We need the cover for the side of the robot where the pruning arm reaches out. It keeps mud off the batteries behind it and comes off whenever they are changed.

Heights are from the frame's lower edge, widths from the middle. Two uprights, 30 mm wide, stand with their middles 218 mm to each side. Each has M5 rivet nuts, set flush, at 60, 210 and 360 mm. Between the uprights the arm needs the space free to within 10 mm of each, from the underside of the bay's floor at 285 mm upward. The cover must also hide the uprights and the edges of the end walls, which reach 235 mm from the middle, up to just under the decks at 445 mm.

Canes and vine posts brush along it, and it is hosed down. It should match the white bodywork. One a robot, 20 a year.

The job needs a flat sheet with a large notch: a U, 470 mm wide and 443 mm high, which ends 2 mm below the decks. The notch is 406 mm wide, exactly the space between the uprights, and goes down to 285 mm, level with the floor's underside. So no edge stands in the arm's way. Two ears, 32 mm wide, run up over the posts.

I take 2 mm aluminium 5052. The panel weighs about 0.8 kg, so one person can hold it while undoing the six screws, and it won't rust where canes scratch the coat. The uprights back it at both sides.

At 20 a year it is laser-cut, with no tooling. The notch's lower corners have a 10 mm radius, so that knocks on the ears don't start cracks there. The edges are broken before the white powder coat, for hands and so that the coat holds on them. The screw holes are 5.5 mm.

CAD program (CadQuery, mm):

```python
"""Open side panel. Cut down to the bay's floor, where the arm reaches out.

y runs up from the ground, which lies 110 mm below the frame's lower edge.
"""

import cadquery as cq

BOTH = (-1, 1)
CLEAR = {3: 3.4, 4: 4.5, 5: 5.5, 6: 6.6, 8: 9, 10: 10.5, 12: 13.5}
TUBE = 30
FRAME_Y = 233
FRAME_LOW = 110
POST_Y = FRAME_Y - TUBE / 2
INNER_Y = FRAME_Y - TUBE
SIDE_Z = 380
PANEL_SCREW_Z = (170, 320, 470)
SHEET = 2
NOSE_TOP = 553
FLOOR_Z = SIDE_Z + TUBE / 2


def mirrored(half):
    """The corners of an outline that is symmetric about v, from those of its right half."""
    return half + [(-u, v) for u, v in reversed(half)]


notch = [(INNER_Y, NOSE_TOP), (INNER_Y, FLOOR_Z)]

end = FRAME_Y + SHEET
part = (
    cq.Workplane("XY")
    .polyline(mirrored([(end, FRAME_LOW), (end, NOSE_TOP), *notch]))
    .close()
    .extrude(SHEET)
)
part = part.edges("|Z and (not (<Y or >Y))").fillet(10)
part = part.edges("|Z and (<Y or >Y)").fillet(4)
part = (
    part.faces(">Z")
    .workplane(origin=(0, 0, SHEET))
    .pushPoints([(s * POST_Y, z) for s in BOTH for z in PANEL_SCREW_Z])
    .hole(CLEAR[5])
)

result = part
```
